- A broad, drooping left ear for a toy puppy, in its own colour.
- Datum: a point 35.2 left of the head's middle plane and 111 above the floor. The ear's plane passes through it and faces outward, 35° above level.
- The head's shells meet on a seam 2.5 behind the datum. There a notch with round ends, 8.2 along the slope by 5.0, passes through the wall, square to the ear's plane.
- The head's side bulges; at the notch it lies roughly 7 under the datum plane. A flat seat inside the head lies 9.4 under it.
- A screw of 2.3 × 6 with a 7 mm flange is available.
- Room: no more than 50 from the middle plane.
- Children lift and swing the whole toy, 161 g, by the ear, and push it against the head.
- Yearly need: 100,000.

Swinging the toy might triple its weight to about 5 N, some 24 mm from the root. The root is therefore one solid peg, 8 × 4.8 mm, which fills the notch and cannot turn in it. It ends 0.2 mm past the inner seat, where the screw goes into its end; the 7 mm flange spans the notch's 5 mm width, so the ear cannot be pulled out.

The ear is an ABS moulding, hollow behind: a 1.6 mm skin curved both ways, with an edge 4 mm deep so that it looks solid from the side. It is about 48 mm long down its slope and widens downward, reaching 45 mm from the middle plane.

A thin skin on one peg would rock, so three ribs along the slope, tied by one across, reach back to the head. Ribs that ended 6.3 mm under the datum plane would touch it only above the notch's middle, and so steady the ear only when its lower end is pulled. Below that the head falls away, to some 11 mm under the plane at 10 mm down the slope: a push on the drooping end would be left to the peg alone, which rocks in its notch and would let that end give by over 1 mm. The ribs therefore go 10 mm under the plane, and meet the head down to about 8 mm below the notch's middle. A push now turns the ear about that point, 16 mm from its lower end, until the screw's flange, some 11 mm further up, has taken up its 0.2 mm of play. With the ribs' own 0.1 mm the end gives by 0.1 + 0.3 × 16 / 11, about 0.5 mm. Ribs and edge are cut back along the head's outline with 0.1 mm to spare. A ring groove 24.5 mm across, round a raised button, decorates the outside.

The model, in CadQuery:

```python
"""Left ear."""

import math
import cadquery as cq

WALL = 1.6
RIB = 1.2
SKIN_DRAFT = 1.5
DRAFT = 0.7
SLIP = 0.1
LEAD_IN = 0.3
PILOT_D = 1.9
SKULL = [((0, 5, 84), (32.5, (38.5, 27.5), (21.5, 36)), 2.45, 0), ((0, 5, 103), (27.5, (36, 34), (28, 26)), 2.45, 12)]
HEAD_SEAM = 5
EAR_AT, EAR_LEAN = (35.2, 2.5, 111), 35
EAR_TOP, EAR_BOTTOM = (12.5, 22.5), (26.5, -21.5)  # corners before rounding, as (half width, height)
EAR_TOP_R, EAR_BOTTOM_R, EAR_SIDE_BULGE, EAR_END_BULGE = 7, 10, 1, 2.5
EAR_BEND_R, EAR_CROWN_R, EAR_EDGE, EAR_EDGE_R = 62, 120, 4, 1.2
EAR_RING_D, EAR_RING_WIDTH, EAR_RELIEF = 24.5, 1.5, 0.6
EAR_STEM, EAR_PEG, EAR_PEG_DEPTH = (HEAD_SEAM - EAR_AT[1], 0), (8, 4.8), 9.6
EAR_RIB_PITCH, EAR_RIB_SPAN, EAR_RIB_DEPTH = 7, (-15, 12), 10  # deep enough to meet the head below the notch too


def blended(a, b, width):
    """The lesser of two heights, with the crease between them rounded over a width."""
    lesser, gap = (a, b - a) if a < b else (b, a - b)
    return lesser - (1 - gap / width) ** 3 * width / 6 if gap < width else lesser


def height(x, z):
    """How far a point on the head's seam lies outside the skull; negative inside."""
    d = math.inf
    for (_, _, cz), (a, _, rz), fullness, blend in SKULL:
        c = rz[z > cz]
        u, w = abs(x) / a, abs(z - cz) / c
        p, r = u ** (fullness - 1), w ** (fullness - 1)
        size = p * u + r * w + 1e-12
        off = (size - size ** (1 - 1 / fullness)) / math.hypot(p / a, r / c, 1e-6)
        d = blended(d, off, blend)
    return d


def rim(inset):
    """The head's outline on its seam, as (y, z) points in the ear's frame."""
    count, lean, points = 134, math.radians(EAR_LEAN), []
    for k in range(count):
        turn = 2 * math.pi * (k + 0.3) / count
        dx, dz = -math.sin(turn), math.cos(turn)
        inside, outside = 0, 60
        for _ in range(40):
            t = (inside + outside) / 2
            if height(t * dx, 90 + t * dz) + inset < 0:
                inside = t
            else:
                outside = t
        x, z = t * dx - EAR_AT[0], 90 + t * dz - EAR_AT[2]
        points.append((z * math.cos(lean) - x * math.sin(lean), x * math.cos(lean) + z * math.sin(lean)))
    return points


def lean_over(length, draft=DRAFT):
    return length * math.tan(math.radians(draft))


def pad(x, y, z):
    """A drafted rib: as given at the first z, and widening toward the second."""
    wide, high, deep = x[1] - x[0], y[1] - y[0], z[1] - z[0]
    lean = lean_over(deep)
    return (
        cq.Workplane("XY")
        .wedge(wide, deep, high, -lean, -lean, wide + lean, high + lean)
        .rotate((0, 0, 0), (1, 0, 0), 90)
        .translate((sum(x) / 2, sum(y) / 2, sum(z) / 2))
    )


def about(centre, half):
    return centre - half, centre + half


def ear_crown(depth):
    """All that lies more than a depth under the ear's doubly curved outside."""
    r = EAR_BEND_R - depth
    bend = [(r * math.sin(math.radians(a)), r * math.cos(math.radians(a)) - EAR_BEND_R) for a in range(-36, 37, 12)]
    return (
        cq.Workplane("YZ")
        .spline(bend)
        .lineTo(bend[-1][0], -45)
        .lineTo(bend[0][0], -45)
        .close()
        .revolve(50, (0, -EAR_CROWN_R), (1, -EAR_CROWN_R))
        .rotate((0, 0, -EAR_CROWN_R), (0, 1, -EAR_CROWN_R), -25)
    )


def bulge(start, end, sagitta):
    """The centre and radius of the arc between two corners, as a complex number and a length."""
    chord = end - start
    r = (abs(chord) ** 2 / 4 + sagitta**2) / (2 * sagitta)
    return (start + end) / 2 + 1j * chord / abs(chord) * (sagitta - r), r


def corner(before, after, r):
    """The centre of the rounding between two arcs, and the directions in which it touches them."""
    (c1, r1), (c2, r2) = before, after
    gap = c2 - c1
    along = ((r1 - r) ** 2 - (r2 - r) ** 2 + abs(gap) ** 2) / (2 * abs(gap))
    centre = c1 + gap / abs(gap) * complex(along, -math.sqrt((r1 - r) ** 2 - along**2))
    return centre, *[math.atan2((centre - c).imag, (centre - c).real) for c in (c1, c2)]


def ear_outline(shrink):
    """Points evenly spaced along the ear's outline, clockwise from the right end of its top, and moved inward."""
    top_right, bottom_right = complex(*EAR_TOP), complex(*EAR_BOTTOM)
    top = bulge(-top_right.conjugate(), top_right, EAR_END_BULGE / 2)
    side = bulge(top_right, bottom_right, EAR_SIDE_BULGE)
    bottom = bulge(bottom_right, -bottom_right.conjugate(), EAR_END_BULGE)
    upper, a, b = corner(top, side, EAR_TOP_R)
    lower, c, d = corner(side, bottom, EAR_BOTTOM_R)
    right = [(upper, EAR_TOP_R, a, b), (*side, b, c), (lower, EAR_BOTTOM_R, c, d)]
    left = [(-centre.conjugate(), r, -math.pi - end, -math.pi - start) for centre, r, start, end in reversed(right)]
    arcs = [*right, (*bottom, d, -math.pi - d), *left, (*top, -math.pi - a, a - 2 * math.pi)]
    length, points = sum(r * (start - end) for _, r, start, end in arcs), []
    for k in range(48):
        s = length * k / 48
        for centre, r, start, end in arcs:
            if s <= r * (start - end):
                break
            s -= r * (start - end)
        turn = start - s / r
        points.append((centre.real + (r - shrink) * math.cos(turn), centre.imag + (r - shrink) * math.sin(turn)))
    return points


def ear_blank(inset):
    """The ear's outline, drafted, under its crown."""
    wires = [
        cq.Workplane("XY", origin=(0, 0, z))
        .spline(ear_outline(inset + lean_over(z, SKIN_DRAFT)), periodic=True, makeWire=True)
        .val()
        for z in (-18, 2)
    ]
    return cq.Workplane(obj=cq.Solid.makeLoft(wires)).intersect(ear_crown(inset))


def disc(r, turn):
    return cq.Workplane("XY").cylinder(20, r).rotate((0, 0, 0), (0, 0, 1), turn)


def make_left_ear():
    # they lean on the head when the ear's lower end is pushed or pulled
    ribs = pad(about(EAR_STEM[0], EAR_RIB_PITCH), about(EAR_STEM[1], RIB / 2), (1 - EAR_RIB_DEPTH, 0))
    for k in (-1, 0, 1):
        ribs = ribs.union(pad(about(EAR_STEM[0] + k * EAR_RIB_PITCH, RIB / 2), EAR_RIB_SPAN, (-EAR_RIB_DEPTH, 0)))
    ribs = ribs.intersect(ear_crown(WALL - LEAD_IN))

    groove = (
        disc(EAR_RING_D / 2, 40)
        .cut(disc(EAR_RING_D / 2 - EAR_RING_WIDTH - LEAD_IN, 40))
        .cut(ear_crown(EAR_RELIEF))
    )
    button = (
        disc(EAR_RING_D / 2 - EAR_RING_WIDTH, 50)
        .intersect(ear_crown(-EAR_RELIEF))
        .faces(">Z")
        .edges()
        .fillet(EAR_RELIEF)
        .cut(ear_crown(WALL / 2))
    )

    outline = rim(-SLIP)
    front, back = [
        cq.Workplane("YZ", origin=(EAR_STEM[0], 0, 0)).spline(outline, periodic=True, makeWire=True).extrude(amount)
        for amount in (40, -40)
    ]
    head = front.union(back)

    peg = (
        cq.Workplane("XY", origin=(*EAR_STEM, -EAR_PEG_DEPTH))
        .slot2D(*EAR_PEG, 90)
        .extrude(EAR_PEG_DEPTH - WALL / 2, taper=-DRAFT)
    )

    # The hole of a tapping screw, with a lead-in
    depth = EAR_PEG_DEPTH - WALL
    pilot = (
        cq.Workplane(obj=cq.Solid.makeCone(PILOT_D / 2, PILOT_D / 2 - lean_over(depth), depth))
        .union(cq.Workplane(obj=cq.Solid.makeCone(PILOT_D / 2 + LEAD_IN, PILOT_D / 2 - LEAD_IN, 2 * LEAD_IN)))
        .translate((*EAR_STEM, -EAR_PEG_DEPTH))
    )

    return (
        ear_blank(0)
        .cut(ear_crown(EAR_EDGE))
        .cut(ear_blank(WALL))
        .union(ribs)
        .faces(">Z")
        .edges()
        .fillet(EAR_EDGE_R)
        .cut(groove)
        .union(button)
        .cut(head)
        .union(peg)
        .cut(pilot)
    )


result = make_left_ear()
```
